- The knob by which the owner sets a clock in a hinged lid: pull out, turn, push back.
- Datum: the clock's axis; distances run outward along the stem.
- Lid wall: from 34.75 to 37.5 mm at the stem, with a plain 2 mm hole. Round the hole the wall bulges to 38 mm.
- Stem extension: steel, 0.9 mm across with a very fine watch thread, cut to length at assembly. It must never come loose in the knob.
- Inside the wall, the movement's holder ends at 34.6 mm.
- Travel: 0.5 mm outward, between two clicks.
- Load: 30 N sideways on the knob, pushed in or pulled out. The thin stem must not take it.
- Dry fingers, indoor dust; visible on an antique-looking case.
- 1,500 a year.

Sideways load should go into the wall, not the stem, so the knob has a pipe that runs in the wall's hole. It is 1.95 mm across in 2 mm and 3.2 mm long. With the knob pushed in, 2.3 mm of it bears in the wall; pulled out, 1.8 mm. At the pulled position 30 N on the knob's end has an arm of 5.2 mm, which gives about 230 MPa in the pipe. That is high for brass and wants a test, though the steel extension inside helps.

The head is 5 mm across and 3.8 mm long, and stands 0.4 mm off the wall, so a nail gets behind it. Eighteen milled flutes, 0.15 mm deep, give grip.

The watch thread is too fine for our ordinary taps. A plain 0.95 mm socket, 4 mm deep, is therefore bonded over it with retaining compound, and the extension is trimmed so that it bottoms with the right gap. C360 brass turns and mills cleanly at this size.

The model, in OpenSCAD:

```openscad
// Crown. Z = 0 is the inner face of the head, 38.4 mm from the clock's axis with the knob pushed in; +Z runs outward along the stem.

$fn = 96;

EDGE = 0.3;
CROWN_D = 5;
CROWN_L = 3.8;
CROWN_FLUTES = 18;
FLUTE_R = 0.75;
FLUTE_DEPTH = 0.15;
CROWN_PIPE = 1.95;
CROWN_PIPE_L = 3.2;
CROWN_SOCKET = [0.95, 4];  // bonded over the stem's thread with retaining compound, since the thread is too fine for our ordinary taps
FLUTE_AT = CROWN_D / 2 - FLUTE_DEPTH + FLUTE_R;
eps = 0.01;

module flute() {
    translate([FLUTE_AT, 0, -eps])
        cylinder(h = CROWN_L + 2 * eps, r = FLUTE_R);
}

module crown() {
    difference() {
        rotate_extrude()
            polygon([
                [0, 0],
                [CROWN_D / 2, 0],
                [CROWN_D / 2, CROWN_L - EDGE],
                [CROWN_D / 2 - EDGE, CROWN_L],
                [0, CROWN_L]
            ]);
        for (i = [0 : CROWN_FLUTES - 1])
            rotate(i * 360 / CROWN_FLUTES)
                flute();
    }
}

module pipe() {
    translate([0, 0, -CROWN_PIPE_L])
        cylinder(h = CROWN_PIPE_L + eps, d = CROWN_PIPE);
}

module socket() {
    translate([0, 0, -CROWN_PIPE_L - eps])
        cylinder(h = CROWN_SOCKET[1] + eps, d = CROWN_SOCKET[0]);
}

difference() {
    union() {
        crown();
        pipe();
    }
    socket();
}
```
